Two of these plates stand 106 mm apart on the turret and carry the root pins of the arm's two lifting links. Datum is the upper pin; the lower one is 175 mm straight below. Each pin ends in a 35.95 mm sleeve that sits in the plate, under a 40 mm rim. The plates stand on a round flange whose top is 351 below the datum. Its M12 screws, with 18 mm heads, lie on a 205 circle, the nearest at 22.5 degrees from the arm's direction. A roof plate 80 long joins the pair, its top 149 above the datum, and a 110 mm high web joins them at the foot. Worst loads per plate: 8.5 kN at the upper pin, 5 kN the other way at the lower, and with the arm folded sideways 11 kN up or down. Both pins must be parallel. 120 a year.

Laser-cut S355 plate, 12 mm thick, does this without any forming. Taken as level, the links' loads bend each plate in its own plane, at the flange, with 8.5 x 0.351 - 5 x 0.176 = 2.1 kN m. At a depth of 166 mm that is 38 MPa, and the sideways case adds about 7 beside a pin hole. The seats see at most 11,000 / (36 x 12) = 25 MPa, if one pin takes the whole sideways load.

The 166 mm width is as much as the flange allows with comfort: the plate's end stays 9 mm from the nearest screw head. The top rises 155 above the upper pin, 6 past the roof, which leaves a ledge for its weld. The upper corners are cut back and rounded at 15 and 30.

The 36 mm pin holes are drilled small first. Once the fork is welded, both plates are bored through in line, because welding would spoil holes finished earlier. Edges have a 0.5 chamfer for the paint. Two small holes, 10 and 6 mm, complete the plate.

The part in CadQuery (millimetres):

```python
"""Fork cheek."""

import cadquery as cq

DECK_Z = 200
COLUMN_FOOT = (460, 400, 20)
COLUMN_L = 1155
NECK_L = 126
NECK_CAP_T = 30
FLANGE_T = 22
COLUMN_Z = DECK_Z + COLUMN_FOOT[2]
JOINT_Z = COLUMN_Z + COLUMN_L + FLANGE_T
NECK_CAP_Z = JOINT_Z + FLANGE_T + NECK_L
SLEW_DISC_Z = NECK_CAP_Z + NECK_CAP_T
DISC_T = 6
SLEW_SPINDLE_Z = SLEW_DISC_Z + DISC_T
HUB_UP = 29
HUB_FLANGE_T = 26
HUB_SEAT = 1
PLATE_Z = SLEW_SPINDLE_Z + HUB_UP + HUB_FLANGE_T - HUB_SEAT
PLATE_T = 20
BARREL_Z = PLATE_Z + PLATE_T
BARREL_L = 435
FORK_JOINT_Z = BARREL_Z + BARREL_L + FLANGE_T
FORK_Z, PIVOT_Z, FORK_TOP = FORK_JOINT_Z + FLANGE_T, 2485, 2640
FORK_L = 166
CHEEK_T = 12
FORK_SHOULDER = (40, 26)
FORK_HOLES = ((-66, 90, 10), (0, -98, 6))  # from the upper pin, and diameter
PIN_GAP = 175
CAP_SEAT = 36
EDGE = 0.5  # the chamfer round plates that are too large to tumble


half, foot, top = FORK_L / 2, FORK_Z - PIVOT_Z, FORK_TOP - PIVOT_Z
outline = (
    cq.Sketch()
    .polygon([
        (-half, foot),
        (half, foot),
        (half, top - FORK_SHOULDER[1]),
        (half - FORK_SHOULDER[0], top),
        (FORK_SHOULDER[0] - half, top),
        (-half, top - FORK_SHOULDER[1]),
        (-half, foot),
    ])
    .vertices(">>Y[-2]").fillet(15)
    .reset()
    .vertices(">Y").fillet(30)
    .reset()
)
cheek = (
    cq.Workplane("XY")
    .placeSketch(outline)
    .extrude(CHEEK_T)
    .faces("<Z or >Z").edges().chamfer(EDGE)
    .faces(">Z").workplane(origin=(0, 0, 0))
    .pushPoints([(0, 0), (0, -PIN_GAP)])
    .hole(CAP_SEAT)
)
for x, y, d in FORK_HOLES:
    cheek = cheek.faces(">Z").workplane(origin=(0, 0, 0)).pushPoints([(x, y)]).hole(d)

result = cheek
```
